The last piece of a robot arm presents a standard face to any tool and houses a button and a socket. Heights are from the tool face.

1. Tool side: ISO 9409-1-50-4-M6, with a 63 mm pilot, a 31.5 mm recess, four M6 and a 6 mm pin on a 50 mm circle. The pin is at 0°.
2. Arm side: a neck ends at 25.8 mm in a spigot 69.96 mm across. It has eight M3 threads, 9.7 mm deep, on a 64 mm circle from 22.5°, and a 3 mm dowel at 90°. Screws must come from the tool side.
3. A light ring, 78 mm across, begins at 28.2 mm and must not be loaded.
4. A button and a socket with M12 x 1 threads face outward at 0° and 180°; their heads are up to 15 mm across. Wires need an open room inside, 54 mm wide.
5. Load: 5 kg payload, 28 Nm twist. IP54.
6. 2,000 a year.

The standard fixes the tool face; the free choices lie behind it. I turn the part from 6061-T6, then drill and tap it, and leave the face unpainted so tools seat on metal.

It is a cup 78 mm across and 28 mm high. The rim ends 0.2 mm below the light ring, so only the neck's end carries load. A 70 mm socket, 2.2 mm deep, centres it there.

The eight M3 x 25 screws sit in pockets 9.5 mm deep, and about 8.7 mm of each reaches the neck. The pockets cut small scallops in the pilot, because the 64 mm circle runs beside it. At 28 Nm each screw takes 28 / (8 × 0.032) = 109 N.

The floor is 12 mm thick under the M6 threads, which keeps them blind, and 6 mm under the recess. The side wall leaves 8.3 mm of thread for button and socket, each on a 16 mm spot face.

The model, in OpenSCAD:

```openscad
// Tool flange. The tool face is at z = -45, and z rises toward the arm.

$fn = 192;
eps = 0.01;

FLANGE_REACH = 100;
// lead-in chamfers, and cut edges that a hand meets
LEAD = 0.5;
EDGE_BREAK = 0.3;
M6_PITCH = 1;
M3_CLEAR = 3.4;
M3_HEAD = 5.5;  // ISO 4762
DOWEL_L = 6;
DOWEL_SLIP = 3.02;
radius = 39;
port_z = 55;
bolt_circle = 32;
TOOL_L = FLANGE_REACH - port_z;
LIGHT_Z = 14;
LIGHT_H = 2.8;
LIGHT_SEAM = 0.2;
NECK_L = 19.2;
NECK_PILOT = 35;
TOOL_ROOM = 28.5;
TOOL_FLOOR = 33;
TOOL_CLOCK = 90;
// ISO 9409-1-50-4-M6
ISO_PILOT = 63;
ISO_RECESS = 31.5;
ISO_CIRCLE = 50;
ISO_STEP = 6.5;
ISO_DEPTH = 6;
BUTTON_Z = 26.5;
BUTTON_SPOT = 16;
BUTTON_FACE = 36.8;
TOOL_SCREW_Z = 35.5;

function spaced(count, start = 0) = [for (k = [0 : count - 1]) start + 360 * k / count];

// Places on a bolt circle, facing up or down.
module around(r, angles, z, down = false) {
    for (a = angles)
        rotate([0, 0, a]) translate([r, 0, z]) rotate([down ? 180 : 0, 0, 0]) children();
}

// Places round a barrel, facing outward.
module radial(r, angles, z) {
    for (a = angles)
        rotate([0, 0, a]) translate([r, 0, z]) rotate([0, 90, 0]) children();
}

// Goes down from z = 0.
module hole(d, depth, through = false) {
    bottom = depth + (through ? eps : 0);
    translate([0, 0, -bottom]) cylinder(d = d, h = bottom + eps);
}

module tapped_hole(d, pitch, depth) {
    hole(d, depth);
    hole(d - pitch, depth + 1.6 * pitch);
}

module reamed_hole(d, depth) {
    hole(d, depth);
    hole(round((d - 0.2) * 10) / 10, depth + 0.6);
}

module tool_flange_profile() {
    pilot = ISO_PILOT / 2 - 0.01;
    top = -LIGHT_Z - LIGHT_H - LIGHT_SEAM;
    step = ISO_STEP - TOOL_L;
    outside = [
        [pilot - LEAD, -TOOL_L],
        [pilot, LEAD - TOOL_L],
        [pilot, step],
        [radius - 1, step],
        [radius, step + 1],
        [radius, top - EDGE_BREAK],
        [radius - EDGE_BREAK, top]
    ];
    room = [
        [NECK_PILOT + 0.2, top],
        [NECK_PILOT, top - 0.2],
        [NECK_PILOT, -NECK_L],
        [TOOL_ROOM, -NECK_L],
        [TOOL_ROOM, -TOOL_FLOOR],
        [0, -TOOL_FLOOR]
    ];
    recess = [
        [0, ISO_DEPTH - TOOL_L],
        [ISO_RECESS / 2, ISO_DEPTH - TOOL_L],
        [ISO_RECESS / 2, LEAD - TOOL_L],
        [ISO_RECESS / 2 + LEAD, -TOOL_L]
    ];
    polygon(concat(outside, room, recess));
}

module tool_flange_holes() {
    // screw pockets
    around(bolt_circle, spaced(8, 22.5), -TOOL_L, down = true)
        hole(M3_HEAD + 0.5, TOOL_L - TOOL_SCREW_Z);
    // flange screws
    around(bolt_circle, spaced(8, 22.5), -TOOL_SCREW_Z, down = true)
        hole(M3_CLEAR, TOOL_SCREW_Z - NECK_L, through = true);
    // tool threads
    around(ISO_CIRCLE / 2, spaced(4, 45), -TOOL_L, down = true)
        tapped_hole(6, M6_PITCH, 8.5);
    // tool pin hole
    around(ISO_CIRCLE / 2, [0], -TOOL_L, down = true)
        reamed_hole(6, 6);
    // neck dowel: fixes the pin hole's angle on the neck
    around(bolt_circle, [TOOL_CLOCK], -NECK_L)
        reamed_hole(DOWEL_SLIP, DOWEL_L / 2 + LEAD);
    // button and socket faces
    radial(BUTTON_FACE + 3, spaced(2), -BUTTON_Z)
        hole(BUTTON_SPOT, 3);
    // button and socket threads
    radial(BUTTON_FACE, spaced(2), -BUTTON_Z)
        hole(12, 10, through = true);
}

module tool_flange() {
    difference() {
        rotate_extrude() tool_flange_profile();
        tool_flange_holes();
    }
}

tool_flange();
```
